- Joins the two side walls of a manipulator's body beside the pins that carry its lower link.
- Datum: the pins' common axis, level and square to the walls.
- The walls' inner faces are 186 mm apart. Each wall is 17 mm thick there, as far as 88 mm behind the axis.
- Each pin is pushed or pulled fore and aft by up to 12 kN, 17 mm inside the wall's face, so the two walls are twisted opposite ways.
- The link's end sweeps a radius of 34 mm round the axis.
- A cylinder swings below; keep above 20 mm under the axis.
- 60 a year, indoors.

Each force acts 25.5 mm from the middle of its wall, so it twists the wall by 12 kN x 25.5 mm = 306 N m about an upright axis. The other wall is twisted by as much the other way. A bar between them lets the two cancel, in plain bending.

That bending lies in the level plane, so the bar is laid flat: 50 mm fore and aft, 20 mm high. It sees 306 N m / 8,333 mm³ = 37 MPa; stood on edge it would see 92.

It runs from 38 to 88 mm behind the axis, clear of the link's sweep, and ends where the walls' full thickness does. Its underside is 10 mm below the axis, clear of the cylinder. Sawn S355 flat bar, 186 mm long, needs no machining. It is welded to both walls and coated with them.

The model, in FreeCAD:

```python
"""Cheek tie. Welded between the body's side walls, behind the lower link: its two pins twist the walls opposite ways, and cancel in it.

x = 0 is at the pins' axis; z = 0 is the bar's underside, 10 below that axis."""

import FreeCAD as App
import Part
from FreeCAD import Vector

BODY_Y = 110
CHEEK_T = 5
RING_T = 12
CHEEK_TIE_X, CHEEK_TIE_T = (-88, -38), 20


def block(xs, ys, zs):
    """A block between two x, two y and two z."""
    return Part.makeBox(abs(xs[1] - xs[0]), abs(ys[1] - ys[0]), abs(zs[1] - zs[0]), Vector(min(xs), min(ys), min(zs)))


half = BODY_Y - CHEEK_T - RING_T
result = block(CHEEK_TIE_X, (-half, half), (0, CHEEK_TIE_T))
Part.show(result)
```
